The front caster of a 1.5 kg robot vacuum swivels on a vertical stem. Please design that stem; we use 100,000 a year.

Take heights from the underside of the fork's hub.
- Fork hub: plastic, 3.94 mm bore, 0 to 5.4 mm. It must turn with the stem and be unable to slip off downward.
- Socket in the robot's base: 4.16 mm bore, 5.4 to 15.4 mm
- Above the socket: a DIN 6799 E-clip of size 3.2, 0.6 mm thick, keeps the caster from falling out
- Roller: 16 mm across, axis 9.6 mm below the datum and 5 mm behind the stem

The caster carries about 4 N. When the nose meets a threshold, the wheels push with up to 8 N, acting 17 mm below the socket's mouth. Floors may be damp.

A threshold bends the stem where it enters the socket: 8 × 17 = 136 N·mm. At 4 mm diameter that is 136 / 6.28 = 22 MPa, very little for steel. The diameter simply fits the two bores, with a 0.06 mm press in the hub and 0.16 mm of play in the socket.

A headed pin in C10C suits this number: the head is formed from wire with no cutting, and the groove is rolled. Turning would cut most of a 6.5 mm bar into chips.

The head is 6.5 mm wide and bears under the hub. It is only 1.3 mm high, because the roller passes about half a millimetre below it. The groove is 3.2 mm in diameter and 0.65 wide, and starts 15.6 mm from the head. That leaves the clip 0.2 mm above the socket, so the caster swivels freely. The stem is 17.6 mm long under the head, with a 0.4 mm chamfer to start it in the bores. Five microns of zinc guard it against damp.

The model, in OpenSCAD:

```openscad
// Caster stem.

$fn = 96;

Z_SOCKET = 33;
Z_FORK_HUB = 17.6;
STEM_D = 4;
STEM_HEAD = 6.5;
STEM_HEAD_H = 1.3;
STEM_L = 17.6;
CLIP_GROOVE = 3.2;
CLIP_T = 0.6;

HEAD_FILLET = 0.4;
TIP_CHAMFER = 0.4;

// From and to, along the stem from under its head.
z0 = Z_SOCKET - Z_FORK_HUB + 0.2;
z1 = z0 + CLIP_T + 0.05;
r = STEM_D / 2;

// An outline in (r, z), revolved about z.
rotate_extrude()
    polygon(concat(
        [[0, -STEM_HEAD_H]],
        [for (a = [-90 : 5 : 0])
            [STEM_HEAD / 2 - HEAD_FILLET + HEAD_FILLET * cos(a),
             -STEM_HEAD_H + HEAD_FILLET + HEAD_FILLET * sin(a)]],
        [
            [STEM_HEAD / 2, 0],
            [r, 0],
            [r, z0],
            [CLIP_GROOVE / 2, z0],
            [CLIP_GROOVE / 2, z1],
            [r, z1],
            [r, STEM_L - TIP_CHAMFER],
            [r - TIP_CHAMFER, STEM_L],
            [0, STEM_L]
        ]
    ));
```
